Background: inside a ball-screw slide, a toothed pulley turns in the base's open channel while the carriage passes closely above it. Fingers must be kept off the belt during service, and the screw's grease must not land on it.

Datum: the bearing housing's end face, x towards the pulley; y from the middle, heights from the slide's underside.

- Channel: floor at 12, walls at y ±44. M4 threads in the floor at x 31.5, y ±37.
- Pulley: 51 over its flanges, axis at height 42, x 14 to 42. Before it turns a locknut, 30 in diameter.
- Belt opening in the floor: y ±29, from x 12 on.
- End plate at x 45.
- Screw heads, 8.5 in diameter and 5 high, stand on the floor at x 10, y ±37.
- Carriage: its tunnel passes over, 66 wide and 71 high.
- 800 a year.

Between the pulley's flange, whose top is at 67.5, and the carriage's tunnel at 71 there are 3.5 mm. The roof has to fit in that, so the hood is thin sheet: 1.0 mm to the pulley, 1.2 of steel, and 1.3 to the carriage.

It is a hat section in DC01, laser cut, bent four times and zinc plated. The legs stand at the edges of the belt opening, 58 apart inside, and leave the tunnel 2.8 mm on each side. Their feet turn outward to y ±43, just inside the channel's walls, with one screw each.

The hood is 44 long and fills the space between bearing housing and end plate to 0.5 mm at both ends, so it covers the locknut as well. Its feet are only 26 long. They start at x 18.5, past the screw heads that stand on the floor.

The model, in CadQuery:

```python
"""Pulley hood. Keeps fingers and the screw's grease off the belt; the carriage's tunnel passes over it.

x counts from the hood's middle, 22.5 past the bearing housing's end face; only HOOD_X and HOOD_SCREWS count from the slide's middle.
"""

import math
import cadquery as cq

CLEAR = {3: 3.4, 4: 4.5, 5: 5.5, 6: 6.6, 8: 9}
FLOOR_Z = 12
NOTCH_Y = 29
SHEET_T = 1.2
BEND_R = 1.2
BEND_OUT = BEND_R + SHEET_T
HOOD_X, HOOD_L, HOOD_TOP = 350.5, 44, 69.7  # over the screw's pulley, between the bearing housing and the end plate
HOOD_FOOT_L, HOOD_FOOT_Y = 26, 43  # the feet leave room for the screw heads on the floor
HOOD_SCREWS = [(HOOD_X + (HOOD_L - HOOD_FOOT_L) / 2, s * 37) for s in (-1, 1)]


def flipped(corners):
    return [(-y, z) for y, z in reversed(corners)]


def both_sides(half):
    return half + flipped(half)


def runs_through(corners):
    """A test for edges along x through corners (y, z)."""
    return lambda e: any(math.dist((e.Center().y, e.Center().z), c) < 1e-6 for c in corners)


out, foot = NOTCH_Y + SHEET_T, FLOOR_Z + SHEET_T
inner_bends = both_sides([(NOTCH_Y, HOOD_TOP - SHEET_T), (out, foot)])
outer_bends = both_sides([(NOTCH_Y, FLOOR_Z), (out, HOOD_TOP)])

hood = (
    cq.Workplane("YZ")
    .polyline(both_sides([(NOTCH_Y, HOOD_TOP - SHEET_T), (NOTCH_Y, FLOOR_Z), (HOOD_FOOT_Y, FLOOR_Z), (HOOD_FOOT_Y, foot),
                          (out, foot), (out, HOOD_TOP)]))
    .close()
    .extrude(HOOD_L / 2, both=True)
    .edges("|X").filter(runs_through(inner_bends)).fillet(BEND_R)
    .edges("|X").filter(runs_through(outer_bends)).fillet(BEND_OUT)
)

# the feet are shorter than the legs
hood = hood.cut(
    cq.Workplane("XY", origin=(-HOOD_FOOT_L / 2, 0, FLOOR_Z))
    .box(HOOD_L - HOOD_FOOT_L, 2 * HOOD_FOOT_Y, BEND_OUT, centered=(True, True, False))
)

hood = hood.cut(
    cq.Workplane("XY", origin=(0, 0, foot))
    .pushPoints([(x - HOOD_X, y) for x, y in HOOD_SCREWS])
    .circle(CLEAR[4] / 2)
    .extrude(-2 * SHEET_T)
)

result = hood
```
